This is the front end of a small servo motor: it bolts to the machine and holds the front bearing and shaft seal. We need 60,000 a year. Distances run rearward from the mounting face.

- Machine: 60 mm square face, pilot 50 h7 and 3 high, four M5 screws on a 70 circle on the diagonals, with 8.5 mm heads behind.
- Seal 35 × 5, from -2.5 to 2.5.
- Bearing 35 × 11, from 4.5 to 15.5, sliding against a 29 × 34.5 wave washer that needs 1 mm ahead of it.
- Frame: joint at 17.2, bore 56 with a 20° lead-in 1.2 long. Four M3 screws from behind, at 15.5 right and 26.5 up as seen from there, repeated each quarter turn, end at 12.
- Winding: 52 across, forward to 14.6; its end ring is 52.2 across, forward to 18.5.

The bearing presses with 432 N radially, the washer with 41 N. The frame joint must keep out water jets, and the bracket must earth the motor to the machine.

The outline is complex and the volume high, so I die-cast it in A380 and turn the pilot, mounting face, seats and spigot. It stays bare, which keeps the earth path.

The bearing seat is 35.01 mm and holds 10 mm of the ring: 432 / (35 × 10) = 1.2 MPa. A 1 mm web, open to 29 mm, separates seal and washer.

From 2.5 mm behind the mounting face the casting is hollow round the bearing hub, which saves metal and avoids a thick section. Four 2 mm ribs tie the hub to the corners, where the mounting screws pull. They stop at 13, 1.6 mm short of the winding.

The spigot is 55.97 mm across and carries a 1 mm O-ring in a groove 0.75 mm below the bore, a 25% squeeze. The groove starts past the frame's lead-in, which compresses the ring as it enters. About 0.9 mm of wall remains beneath it.

Corners relieved at R5.2 clear the M5 heads. The M3 threads are blind and lie outside the O-ring.

The part in FreeCAD (millimetres):

```python
"""Front bracket."""

import math
import FreeCAD as App
import Part
from FreeCAD import Vector

PILOT_FACE = -3
FLANGE_BACK = 7
FRONT_SEAM = 17.2
SIZE, FLANGE_CORNER = 60, 3
PILOT_D = 50
MOUNT_CIRCLE, MOUNT_D, MOUNT_MOUTH = 70, 5.8, 6.4
RECESS_D, RECESS_DEPTH = 38.5, 0.5
FLAT, RELIEF_R, FLAT_EDGE_R = 39.4, 5.2, 0.8
SCREW_OUT, SCREW_ASIDE = 26.5, 15.5
M3 = 3
M3_CORE = 2.5
TIE_THREAD = 6.5
TAP_ROOM = 1.5
STOCK = 0.5
LEAD_IN = 0.3
FRONT_DRAFT = 1.2
CORE_DRAFT = 3
FRONT_SPIGOT = 3.6
SPIGOT_PLAY = 0.03
SPIGOT_WALL = 1.6
GROOVE_DEPTH = 0.75
GROOVE_WIDTH = 1.35
RING_LEAD_IN = 1.2
FRONT_HUB_D, FRONT_HUB_END, FRONT_FLOOR, RIB, RIB_TOP = 40, 14.5, 2.5, 2, 13
SEAL_D = 35
SEAL_WIDTH = 5
SEAL_FROM = PILOT_FACE + RECESS_DEPTH
FRONT_BEARING, FRONT_BEARING_AT = (15, 35, 11), 4.5  # 6202: bore, outside, width
SEAT_FIT = 0.01
WASHER_ROOM = 1
FRONT_PASSAGE = 29
STATOR_D = 56


def turned(point, degrees):
    c, s = math.cos(math.radians(degrees)), math.sin(math.radians(degrees))
    return point[0] * c - point[1] * s, point[0] * s + point[1] * c


def on_circle(diameter, angles):
    return [turned((diameter / 2, 0), a) for a in angles]


MOUNT_HOLES = on_circle(MOUNT_CIRCLE, range(45, 360, 90))
TIE_HOLES = [turned((SCREW_ASIDE, SCREW_OUT), a) for a in range(0, 360, 90)]


def outline(corners, z):
    """A closed wire at height z around right-angled corners, each given as (x, y, radius)."""
    points = [Vector(x, y, z) for x, y, r in corners]
    count = len(corners)
    arcs = []
    for i, p in enumerate(points):
        r = corners[i][2]
        u = (points[i - 1] - p).normalize()
        v = (points[(i + 1) % count] - p).normalize()
        arcs.append((p + u * r, p + (u + v) * (r * (1 - math.sqrt(0.5))), p + v * r))
    edges = []
    for i, (start, middle, end) in enumerate(arcs):
        edges.append(Part.Arc(start, middle, end).toShape())
        edges.append(Part.LineSegment(end, arcs[(i + 1) % count][0]).toShape())
    return Part.Wire(edges)


def drafted(section, start, end):
    """A section lofted from start to end; it narrows by the casting's draft, which begins at the rough pilot side."""
    wires = []
    for z in (start, end):
        inset = (z + STOCK) * math.tan(math.radians(FRONT_DRAFT))
        wires.append(outline(section(inset), z))
    return Part.makeLoft(wires, True, True)


def pad(inset):
    half, radius = SIZE / 2 - inset, FLANGE_CORNER - inset
    return [(half, half, radius), (-half, half, radius), (-half, -half, radius), (half, -half, radius)]


def revolved(profile):
    """A profile of (diameter, station) corners, revolved about the axis."""
    points = [Vector(d / 2, 0, z) for d, z in profile]
    face = Part.Face(Part.makePolygon(points + points[:1]))
    return face.revolve(Vector(0, 0, 0), Vector(0, 0, 1), 360)


def body_section(inset):
    half, flat = SIZE / 2 - inset, FLAT / 2 - inset
    edge_r, relief_r = FLAT_EDGE_R - inset, RELIEF_R + inset
    quarter = [(half, flat, edge_r), (flat, flat, relief_r), (flat, half, edge_r)]
    return [(*turned((x, y), a), r) for a in range(0, 360, 90) for x, y, r in quarter]


def spigot(bore, face, length):
    """Profile of a bracket's spigot from its shoulder to its tip, with its lead-in; an O-ring's groove lies past the frame's cone."""
    d, root = bore - SPIGOT_PLAY, bore - 2 * GROOVE_DEPTH
    near, far = face + RING_LEAD_IN, face + RING_LEAD_IN + GROOVE_WIDTH
    slot = [(d, near), (root, near), (root, far), (d, far)]
    return [(d, face), *slot, (d, face + length - LEAD_IN), (d - 2 * LEAD_IN, face + length)]


def mouth(bore, face, way):
    """Profile of a bore's lead-in chamfer; way points into the bore."""
    return [(bore + 2 * LEAD_IN, face), (bore, face + way * LEAD_IN)]


WASHER_SEAT = FRONT_BEARING_AT - WASHER_ROOM
PILOT_PROFILE = [(PILOT_D - 1, PILOT_FACE), (PILOT_D, PILOT_FACE + 0.5), (PILOT_D, 0)]
SEAL_SEAT_PROFILE = [(RECESS_D, PILOT_FACE), (RECESS_D, SEAL_FROM), *mouth(SEAL_D, SEAL_FROM, 1),
                     (SEAL_D, SEAL_FROM + SEAL_WIDTH), (FRONT_PASSAGE, SEAL_FROM + SEAL_WIDTH)]
FRONT_SEAT_PROFILE = [*mouth(FRONT_BEARING[1] + SEAT_FIT, FRONT_HUB_END, -1), (FRONT_BEARING[1] + SEAT_FIT, WASHER_SEAT), (FRONT_PASSAGE, WASHER_SEAT)]


def front_room():
    """The ribbed pocket in the front bracket that takes the end turns."""
    top = FRONT_SEAM + FRONT_SPIGOT + STOCK
    slope = math.tan(math.radians(CORE_DRAFT - 0.5))
    depth = top - FRONT_FLOOR
    radius = STATOR_D / 2 - SPIGOT_WALL
    room = Part.makeCone(radius - depth * slope, radius, depth, Vector(0, 0, FRONT_FLOOR))
    hub = Part.makeCone(FRONT_HUB_D / 2 + FRONT_HUB_END * slope, FRONT_HUB_D / 2, FRONT_HUB_END)
    room = room.cut(hub)

    foot = RIB / 2 + RIB_TOP * math.tan(math.radians(CORE_DRAFT))
    x = -SIZE / 2
    rib = Part.Face(Part.makePolygon([
        Vector(x, -foot, 0), Vector(x, foot, 0),
        Vector(x, RIB / 2, RIB_TOP), Vector(x, -RIB / 2, RIB_TOP),
        Vector(x, -foot, 0),
    ])).extrude(Vector(SIZE, 0, 0))
    for angle in (45, 135):
        room = room.cut(rib.rotated(Vector(0, 0, 0), Vector(0, 0, 1), angle))

    # edges around the floor and up the corners beside the ribs
    edges = []
    for e in room.Edges:
        heights = [v.Z for v in e.Vertexes]
        if min(heights) < FRONT_FLOOR + 0.01 and max(heights) < RIB_TOP + 0.01:
            edges.append(e)
    return room.makeFillet(1.2, edges)


tip = FRONT_SEAM + FRONT_SPIGOT
flange = drafted(pad, 0, FLANGE_BACK)
body = drafted(body_section, FLANGE_BACK, FRONT_SEAM)
pilot = revolved([(0, PILOT_FACE), *PILOT_PROFILE, (0, 0)])
front = revolved([(0, FRONT_SEAM), *spigot(STATOR_D, FRONT_SEAM, FRONT_SPIGOT), (0, tip)])
bracket = flange.fuse(body).fuse(pilot).fuse(front).removeSplitter()

bracket = bracket.cut(front_room())
bracket = bracket.cut(revolved([(0, PILOT_FACE), *SEAL_SEAT_PROFILE, *FRONT_SEAT_PROFILE[::-1], (0, FRONT_HUB_END)]))

mount = revolved([(0, 0), (MOUNT_MOUTH, 0), (MOUNT_D, (MOUNT_MOUTH - MOUNT_D) / 2), (MOUNT_D, FLANGE_BACK), (0, FLANGE_BACK)])
for x, y in MOUNT_HOLES:
    bracket = bracket.cut(mount.translated(Vector(x, y, 0)))

for x, y in TIE_HOLES:
    for diameter, depth in ((M3, TIE_THREAD), (M3_CORE, TIE_THREAD + TAP_ROOM)):
        bracket = bracket.cut(Part.makeCylinder(diameter / 2, depth, Vector(x, y, FRONT_SEAM - depth)))

result = bracket
Part.show(result)
```
